- Purpose: lead filtered air from a dust bin's outlet to the eye of a small fan in a low robot vacuum.
- Datum: the top of the fan's lid, z = 0, on the fan's axis; x points to the bin.
- The lid is flat and forms the floor of the air's way. Its eye is 24 mm across at (0, 0). It has screw holes for 2.9 mm screws at (-25, 26.5), (-24, -24), (55, 52) and (55, -36).
- The bin's port is 76 x 5 mm: y from -30 to 46, z from 0 to 5, in a wall at x = 65.2.
- A soft seal 2 mm thick lies on that wall and should be squeezed to about 1.5 mm.
- Ribs of the shell hang at z = 11.4.
- Suction up to 1.7 kPa; clean, dry air.
- 100,000 a year.

The lid already gives a floor, so the duct is only a hood, open below and toward the bin. I mould it in ABS with 1.6 mm walls.

In plan it narrows from a mouth 83 mm wide to a round end of 17 mm radius over the fan's eye, with straight sides and no pockets. Inside it is 8.4 mm high. At the near edge of the eye it is still 42 mm wide inside, and 42 x 8.4 = 350 mm² is close to the port's 380 mm², so the hood is hardly tighter than the port. Outside it is 10 mm high, 1.4 mm under the ribs.

The mouth ends at x = 63.8 and presses the seal to 1.4 mm at its foot. Taken as a plain strip, the wide roof sags about 1 mm at full suction, which the height allows.

Four ears share the screw holes in the lid. The top edges are rounded by 3 mm, except at the mouth, which stays square for the seal.

The part in build123d (millimetres):

```python
"""Duct. Here the top of the fan's lid lies at z = 55, not 0; x and y run from the fan's axis."""

import math
from build123d import *

THIN = 1.6
DRAFT = 0.6
BOSS = 5.8
CLEAR = 3.2
LEFT, RIGHT = -1, 1
SIDES = LEFT, RIGHT
BAY_X = 52
OUTLET_Z = (55, 60)
FAN_AT = (-13, -8)
DUCT_TOP = 65
DUCT_R = 17
DUCT_Y = 41
DUCT_END = BAY_X - 1.2
FAN_SCREWS, DUCT_SCREWS = ((-38, 18.5), (-37, -32)), ((42, 44), (42, -44))


def polar(radius, angle, about=(0, 0)):
    return about[0] + radius * math.cos(math.radians(angle)), about[1] + radius * math.sin(math.radians(angle))


def heading(a, b):
    return math.degrees(math.atan2(b[1] - a[1], b[0] - a[0]))


CUT, KEEP = Mode.SUBTRACT, Mode.INTERSECT


def rect(x0, x1, y0, y1, radius=0):
    with BuildSketch() as sketch:
        with Locations(((x0 + x1) / 2, (y0 + y1) / 2)):
            Rectangle(abs(x1 - x0), abs(y1 - y0))
        if radius:
            fillet(sketch.vertices(), radius)
    return sketch.sketch


def outline(start, *steps):
    """A closed outline: a step of two numbers is a line, one of four an arc through its first point to its second."""
    here, edges = start, []
    for step in (*steps, start):
        if len(step) == 4:
            edges.append(Edge.make_three_point_arc(here, step[:2], step[2:]))
        elif math.dist(here, step) > 1e-6:
            edges.append(Edge.make_line(here, step))
        here = step[-2:]
    with BuildSketch() as sketch:
        add(Face(Wire(edges)))
    return sketch.sketch


def merged(*sketches, less=(), within=None):
    with BuildSketch() as sketch:
        for one in sketches:
            add(one)
        for one in less:
            add(one, mode=CUT)
        if within is not None:
            add(within, mode=KEEP)
    return sketch.sketch


def hull(*circles):
    """The outline round circles (centre, radius) that are listed counter-clockwise."""
    pairs = zip(circles, circles[1:] + circles[:1])
    ways = [heading(a, b) - math.degrees(math.acos((ra - rb) / math.dist(a, b))) for (a, ra), (b, rb) in pairs]
    steps = []
    for k, (at, r) in enumerate(circles):
        steps += [polar(r, ways[k - 1], at), (*polar(r, ways[k - 1] + (ways[k] - ways[k - 1]) % 360 / 2, at), *polar(r, ways[k], at))]
    return outline(*steps)


def drawn(sketches, z0, z1, mode=Mode.ADD, draft=DRAFT, plane=Plane.XY):
    """Extrudes sketches from z0 to z1; they narrow on the way by the draft."""
    way = plane.z_dir * math.copysign(1, z1 - z0)
    faces = [plane.offset(z0) * face for sketch in (sketches if isinstance(sketches, list) else [sketches]) for face in sketch.faces()]
    solids = [extrude(face, abs(z1 - z0), way, mode=Mode.PRIVATE).solid() for face in faces]
    if draft:
        root = Plane(plane.offset(z0).origin, z_dir=way)
        solids = [solid.draft([face for face in solid.faces() if abs(face.normal_at().dot(way)) < 0.5], root, draft) for solid in solids]
    add(solids, mode=mode)


def plain(sketches, z0, z1, mode=Mode.ADD, plane=Plane.XY):
    return drawn(sketches, z0, z1, mode, 0, plane)


def rounds(places, z0, z1, d, mode=Mode.ADD):
    with Locations(*[(*place, (z0 + z1) / 2) for place in places]):
        Cylinder(d / 2, abs(z1 - z0), mode=mode)


def holes(places, z0, z1, d):
    rounds(places, z0, z1, d, CUT)


def from_fan(places):
    return [(x - FAN_AT[0], y - FAN_AT[1]) for x, y in places]


def duct_plan(inset):
    x, y = DUCT_END - FAN_AT[0], -FAN_AT[1]
    ends = [((x + 8, y + s * (DUCT_Y - 3)), 6 - inset) for s in SIDES]
    return merged(hull(*ends, ((0, 0), DUCT_R - inset)), within=rect(-50, x + inset, -80, 80))


def duct_ears():
    return [hull((at, BOSS / 2 + 0.6), ((max(at[0], 0), at[1] / 2 if at[0] > 0 else 0), 5)) for at in from_fan(FAN_SCREWS + DUCT_SCREWS)]


def duct_skin():
    with BuildPart() as skin:
        drawn(duct_plan(0), OUTLET_Z[0], DUCT_TOP)
        fillet(skin.edges().group_by(Axis.Z)[-1].sort_by(Axis.X)[:-1], 3)
    return skin.part


with BuildPart() as room:
    drawn(duct_plan(THIN), OUTLET_Z[0], DUCT_TOP - THIN)
    fillet(room.edges().group_by(Axis.Z)[-1].sort_by(Axis.X)[:-1], 3 - THIN)
with BuildPart() as duct:
    add(duct_skin())
    plain(duct_ears(), OUTLET_Z[0], OUTLET_Z[0] + THIN)
    add(room.part, mode=CUT)
    holes(from_fan(FAN_SCREWS + DUCT_SCREWS), OUTLET_Z[0], DUCT_TOP, CLEAR)

result = duct.part
```
